- Takes coolant back from the load into a chiller and houses the pump's relief valve. The two flows stay apart.
- Datum: port axis at the rear panel's inner face; y forward, z up.
- Port: bought 1/2 NPT bush, 28.58 mm across, 23 mm long. Panel screws: M5 at x ±15, z 12.
- Flow sensor: G3/8, downward at y 30.
- Relief valve, on y 70: a 9.53 mm tube feeds it from above. A 90° poppet cone closes a 6 mm seat at z 10. An M16 x 1 adjuster enters from below; its O-ring needs a 14 mm bore, and its shoulder stops in a 60° cone, 15 mm wide at z -20.
- Spill hose: G3/8, forward.
- Room, with 6 mm lagging: x -31 to 34.
- 3.8 L/min; an estimated 9 bar above the seat.
- Water and glycol, -10 to 40 °C.
- 2,000 a year; our machines cut only parallel threads.

Ports on four faces and a valve seat in line with its thread suit one block, milled from brass bar. C360 cuts cleanly, solders well and withstands the coolant.

- **Two circuits.** The return enters by an 11 mm bore and turns down through 10 mm to the sensor. About 25 mm of solid brass separates it from the relief chamber, so the sensor never counts spilled flow.
- **Relief valve.** Thread, stop cone and 14 mm chamber are cut from below on one axis. The underside lies at z -40, which gives the adjuster 20 mm below the cone. Spill leaves by a 10 mm bore.
- **Length, 98 mm.** The forward G3/8 hole is drilled 18 mm deep, and its point ends just at the chamber's wall.
- **Soldered seats.** The bush supplies the taper thread; its 28.7 mm seat leaves 0.06 mm all round for solder. The tube's seat is 8 mm deep: 9 bar pushes with 0.9 x 71 = 64 N on 240 mm² of joint, or 0.27 MPa.
- **Faces.** They are flat, because the G threads seal there.

The part in build123d (millimetres):

```python
"""Inlet block."""

from math import radians, tan
from build123d import *

M5 = (5, 0.8)
BUSH_SEAT = 28.7
BUSH_L = 23
G_3_8, G_1_4, G_1_8 = (16.662, 1.337), (13.157, 1.337), (9.728, 0.907)  # ISO 228, sealed on the face
RETURN_HOLES = [(-15, 12), (15, 12)]
BLOCK_W, BLOCK_L, RETURN_DROP, BLOCK_BORE = 42, 98, 40, 11
NEAR_PORT = 30
FAR_PORT = 70
PORT_DEPTH = 18
SEAT_D, SEAT_Z, TUBE_SEAT, CHAMBER_D, ADJUSTER_THREAD = 6, 10, 9.6, 14, (16, 1)
LEAD_IN, LEAD_ANGLE = 20, 30  # depth and slope of the cone that leads the O-ring into the chamber
SOCKET = 8
X, Y, Z = Vector(1, 0, 0), Vector(0, 1, 0), Vector(0, 0, 1)
CUT = Mode.SUBTRACT


def at(point, z, x=None):
    """A place whose z axis points along z."""
    return Location(Plane(origin=point, x_dir=x or (Y if abs(z.X) > 0.5 else X), z_dir=z))


RETURN_BORES = [((0, 0, 0), Y, BUSH_SEAT, BUSH_L), *[((x, 0, z), Y, M5, PORT_DEPTH) for x, z in RETURN_HOLES],
                ((0, 0, 0), Y, BLOCK_BORE, NEAR_PORT + 6),
                ((0, BLOCK_L, 0), -Y, G_3_8, PORT_DEPTH), ((0, BLOCK_L, 0), -Y, 10, BLOCK_L - FAR_PORT),
                ((0, NEAR_PORT, -RETURN_DROP), Z, G_3_8, PORT_DEPTH), ((0, NEAR_PORT, -RETURN_DROP), Z, 10, RETURN_DROP),
                ((0, FAR_PORT, -RETURN_DROP), Z, ADJUSTER_THREAD, LEAD_IN), ((0, FAR_PORT, -RETURN_DROP), Z, CHAMBER_D, RETURN_DROP + SEAT_Z),
                ((0, FAR_PORT, BLOCK_W / 2), -Z, TUBE_SEAT, SOCKET), ((0, FAR_PORT, BLOCK_W / 2), -Z, SEAT_D, 14)]
TAP_DRILLS = {M5: 4.2, G_1_8: 8.8, G_1_4: 11.8, G_3_8: 19 / 32 * IN, ADJUSTER_THREAD: 15}
FLAT_FLOORS, DRILL_POINT = (TUBE_SEAT, CHAMBER_D, BUSH_SEAT), tan(radians(20)) / 2  # the other holes end in a 140 degree point, the adjuster's in its lead-in cone
RUN_OUT = 2  # pitches drilled beyond each thread


def rod(d, start, end, mode=Mode.ADD):
    """A cylinder between two points, or between two heights on the z axis."""
    a, b = (Z * p if isinstance(p, (int, float)) else Vector(p) for p in (start, end))
    add(Solid.make_cylinder(d / 2, (b - a).length, Plane(a, z_dir=b - a)), mode=mode)


def pad(width, length, z0, z1, r=0, centre=(0, 0), mode=Mode.ADD, plane=Plane.XY):
    with BuildSketch(plane.offset(z0)) as outline:
        with Locations(centre):
            RectangleRounded(width, length, r) if r else Rectangle(width, length)
    extrude(outline.sketch, z1 - z0, mode=mode)


drop = RETURN_DROP
bores = RETURN_BORES

with BuildPart() as block:
    pad(BLOCK_W, BLOCK_L, -drop, BLOCK_W / 2, centre=(0, BLOCK_L / 2))
    for mouth, way, size, depth in bores:
        d, pitch = size if isinstance(size, tuple) else (size, 0)
        drill, floor = TAP_DRILLS.get(size, d), Vector(mouth) + way * depth
        rod(drill, mouth, floor, CUT)
        point = 0.5 / tan(radians(LEAD_ANGLE)) if size == ADJUSTER_THREAD else DRILL_POINT
        if d not in FLAT_FLOORS:
            with Locations(at(floor, way)):
                Cone(drill / 2, 0, point * drill, align=(Align.CENTER, Align.CENTER, Align.MIN), mode=CUT)
        if pitch:
            rod(d, mouth, floor - way * RUN_OUT * pitch, CUT)

result = block.part
```
